We need the socket through which a plug-in stem brings cooling water at 0.4 MPa and 1 kW of RF current to a copper target ring in high vacuum, 10 a year. Taking the flat seat on the ring's copper sleeve as datum, the sleeve's wall goes 3 mm down and has a 16 mm hole; the stem has a 12 mm nose that passes into the ring and above it a 15.9 mm plug that starts at 2 mm, with O-rings of 17 mm outside diameter at 6 and 14 mm and a contact band from 17.5 to 20.5 mm. An earthed shield with a 34 mm wide opening surrounds the socket up to 24 mm, and must stay at least 5 mm away from it.

Water, vacuum and current all meet on one bore here, so it must be smooth, round and of good conductor. The socket is turned from oxygen-free copper bar and brazed to the sleeve, copper on copper.

The bore is 16 mm and runs straight from 2 to 21 mm, past both O-rings and the contact band. At the mouth it opens to 17.5 mm. That is wider than the free O-rings, so they are eased in and not cut.

Below the seat, a 15.94 mm spigot, 2.9 mm long, centres the socket in the sleeve's hole with 0.03 mm all round for the braze. It stays within the 3 mm wall. A 12.2 mm hole lets the nose through.

The outside is 22 mm, which keeps 6 mm to the shield. The 3 mm wall has little to bear: 0.4 x 16 / (2 x 3) = 1.1 MPa. At 23 mm long it ends inside the shield's opening.

The model, in build123d:

```python
"""Stem socket. Its shoulder on z = 0; the cone at its mouth leads the O-rings in."""

from build123d import *

RF_NOSE_BORE = 12.2
STEM_SOCKET_D, STEM_SOCKET_BORE, STEM_SOCKET_H, STEM_SOCKET_FLOOR, STEM_SPIGOT = 22, 16, 23, 2, (16, 2.9)  # brazed on a spot face of the sleeve
BRAZE_PLAY = 0.06
ADD = Mode.ADD


def turned(*profile, mode=ADD):
    """Revolves a profile of (diameter, z) about the z axis."""
    with BuildSketch(Plane.XZ) as sketch:
        Polygon(*[(d / 2, z) for d, z in profile], align=None)
    revolve(sketch.sketch, Axis.Z, mode=mode)


spigot, below, top = STEM_SPIGOT[0] - BRAZE_PLAY, -STEM_SPIGOT[1], STEM_SOCKET_H
with BuildPart() as part:
    turned((RF_NOSE_BORE, below), (spigot, below), (spigot, 0), (STEM_SOCKET_D, 0), (STEM_SOCKET_D, top), (STEM_SOCKET_BORE + 1.5, top), (STEM_SOCKET_BORE, top - 2),
           (STEM_SOCKET_BORE, STEM_SOCKET_FLOOR), (RF_NOSE_BORE, STEM_SOCKET_FLOOR))

result = part.part
```
